A hollow servo motor sits behind a strain wave gear, its rotor fixed rigidly to the wave generator. This part holds the motor true to the gear. z is from the joint's output face; angles are about z, from the housing's port.

- Gear adapter: 63 mm bore, z = 41 to 46, face at 46. The bore's last 0.75 mm is opened to 65.6 mm for a 1 mm O-ring, which this part's face closes in. Twelve M4 heads at 30°k on a 75 mm circle stand 4 mm proud.
- Housing: 92 mm bore, z = 49 to 54; 111 mm room behind; 110.8 mm bore in front, with a gap seal near its mouth, for a 110 mm track, whose lip this part must pass.
- Between adapter and housing, at 15° + 30°k: eight M4 and two 3 mm dowels (45° and 225°) on a 100 mm circle, and two M3 countersunk (135° and 315°) on 101 mm. They pass 150 Nm.
- Twelve 7 mm screw heads must pass at 30°k on a 102 mm circle.
- Shaft seal 52 x 4 mm at z = 41; bearing 47 x 7 mm ending at z = 54.
- Stator 85 mm, z = 60 to 76, coils 5 mm longer each way, leads at 180°.
- End shield 86 x 9 mm from z = 82, three radial M3 at z = 86, 30° + 120°k.
- 6,000 a year.

Everything that matters here is round and on one axis, so the part is turned from 6061-T6, then scalloped and drilled.

With no coupling, any offset goes straight into the gear mesh. The nose therefore has only a nominal 0.005 mm a side in the adapter, and the bearing seat is held close to it. The housing pilot has 0.08 mm on diameter, since the nose already does the centring.

Twelve lugs, 3 mm thick, are clamped between adapter and housing. The notches between them are 17 mm wide and let the screw heads and a straight driver pass; each lug is 9.8 mm wide at its screw. Pockets 4.3 mm deep clear the gear screws' heads.

The stator rests on a small ledge at z = 60, in a wall 3.0 mm thick. A wider bore behind it takes the end shield, with 2.5 mm of wall. A 7 mm slot lets the leads out.

The model, in FreeCAD:

```python
"""Large motor carrier."""

import FreeCAD as App
import Part
from FreeCAD import Vector

LEAD = 0.5
UNDER_FLUSH = 0.12  # countersunk heads
FIT, SLIP = 0.02, 0.04  # a side: off pilots and bonded shafts in a drive, and off the pilots between drives and links
TIGHT = 0.005
CLOSE = 0.01  # a side: in bearing seats and the output encoder's bore
CLEAR = {3: 3.4, 4: 4.5}
HEAD = {4: 7}  # ISO 4762
DOWEL_D = 3

# inside of the housing
web = (49, 54)
pilot_r = 46
mount_circle = 50
mount_angles = (15, 75, 105, 165, 195, 255, 285, 345)
dowel_angles = (45, 225)
# output flange
flange_r = 55
bolt = 4
bolts = 12
keeper = 3
# strain wave unit
spline_circle = 37.5
gear_z = 41
# gear adapter
adapter = (37, 46)
nose_r = 31.5  # its bore passes the wave generator, and centres the motor
scallop = (17, 5.2)  # width, corner
carrier_screws = (50.5, (135, 315))  # radius, angles; they hold the motor on until the mounting screws do
# motor
seal = (26, 4)  # outer radius, width
front_bearing = (35, 47, 7)
wall_z = 54
stator_r = 42.5
stack = (60, 76)
shield = (82, 91)
shield_r = 43
fixing = 3  # screws of shield, brake and board
SLOT_W = 7

UP = App.Rotation()
OVER = App.Rotation(Vector(1, 0, 0), 180)
OUT = App.Rotation(Vector(0, 1, 0), 90)


def spaced(count, start=0):
    return [start + 360 * k / count for k in range(count)]


def around(r, angles, z, facing=UP):
    """Places on a bolt circle, facing up or down."""
    return [
        App.Placement(Vector(), App.Rotation(Vector(0, 0, 1), a)) * App.Placement(Vector(r, 0, z), facing)
        for a in angles
    ]


def radial(r, angles, z):
    """Places round a barrel, facing outward."""
    return around(r, angles, z, OUT)


def drills(places, d, depth):
    """Cutters that go down from their places."""
    drill = Part.makeCylinder(d / 2, depth, Vector(0, 0, -depth))
    return [drill.transformed(place.toMatrix()) for place in places]


def countersinks(places, r):
    """Cones of radius r at their places, which run on a little above the surface."""
    cone = Part.makeCone(0, r + LEAD, r + LEAD, Vector(0, 0, -r))
    return [cone.transformed(place.toMatrix()) for place in places]


def lug_radii():
    """Root and tip of the lugs on adapter and carrier; the tips pass through the gap seal's lip."""
    return pilot_r + 0.1, flange_r - LEAD


def scallops():
    """Notches between the lugs, which pass the output screws and their driver."""
    width, corner = scallop
    height = web[0] - adapter[0]
    notch = Part.makeBox(20, width, height, Vector(lug_radii()[0], -width / 2, adapter[0]))
    upright = [e for e in notch.Edges if e.BoundBox.ZLength > height / 2]
    notch = notch.makeFillet(corner, upright)
    return [notch.rotated(Vector(), Vector(0, 0, 1), a) for a in spaced(bolts)]


def carrier_profile():
    _, seat, width = front_bearing
    body, pilot, ledge = pilot_r - 0.5, pilot_r - SLIP, stator_r - 0.7
    front, seat, nose, lugs = wall_z - width, seat / 2 + CLOSE, nose_r - TIGHT, lug_radii()[1]
    outside = [
        (nose - 0.3, gear_z), (nose, gear_z + LEAD), (nose, adapter[1]), (lugs, adapter[1]), (lugs, web[0]),
        (pilot, web[0]), (pilot, web[1]), (body, web[1] + 2), (body, shield[1] - LEAD), (body - LEAD, shield[1]),
    ]
    inside = [
        (seal[0] + LEAD, gear_z), (seal[0], gear_z + LEAD), (seal[0], gear_z + seal[1]),
        (seat - 0.8, gear_z + seal[1]), (seat - 0.8, front), (seat, front), (seat, wall_z - LEAD), (seat + LEAD, wall_z),
        (ledge, wall_z), (ledge, stack[0]), (stator_r + FIT, stack[0]), (stator_r + FIT, shield[0]),
        (shield_r, shield[0]), (shield_r, shield[1] - LEAD), (shield_r + LEAD, shield[1]),
    ]
    return outside, inside


def make_motor_carrier():
    outside, inside = carrier_profile()
    # drawn on the side of the leads' slot, which takes away the seam
    points = [Vector(-r, 0, z) for r, z in outside + inside[::-1]]
    section = Part.Face(Part.makePolygon(points + points[:1]))
    carrier = section.revolve(Vector(), Vector(0, 0, 1), 360)
    carrier = carrier.cut(scallops())

    # way out for the motor's leads
    slot = Part.makeBox(10, SLOT_W, shield[1] - stack[1], Vector(-stator_r - 5, -SLOT_W / 2, stack[1]))
    carrier = carrier.cut(slot)

    face, lugs = adapter[1], web[0] - adapter[1]
    adapter_places = around(*carrier_screws, web[0])
    shield_places = radial(pilot_r - 0.5, spaced(3, 30), shield[0] + 4)
    carrier = carrier.cut(
        countersinks(adapter_places, 1.12 * keeper + UNDER_FLUSH)
        + countersinks(shield_places, 1.12 * fixing)
    )

    # pockets over the gear screws
    heads = drills(around(spline_circle, spaced(bolts), face, OVER), HEAD[bolt] + 0.4, bolt + 0.3)
    # mounting screws
    mount = drills(around(mount_circle, mount_angles, face, OVER), CLEAR[bolt], lugs)
    # dowel holes
    dowel = drills(around(mount_circle, dowel_angles, face, OVER), DOWEL_D + 0.1, lugs)
    # carrier screws
    carrier_holes = drills(adapter_places, CLEAR[keeper], lugs)
    # shield screws
    shield_holes = drills(shield_places, CLEAR[fixing], 3)
    return carrier.cut(heads + mount + dowel + carrier_holes + shield_holes)


result = make_motor_carrier()
Part.show(result)
```
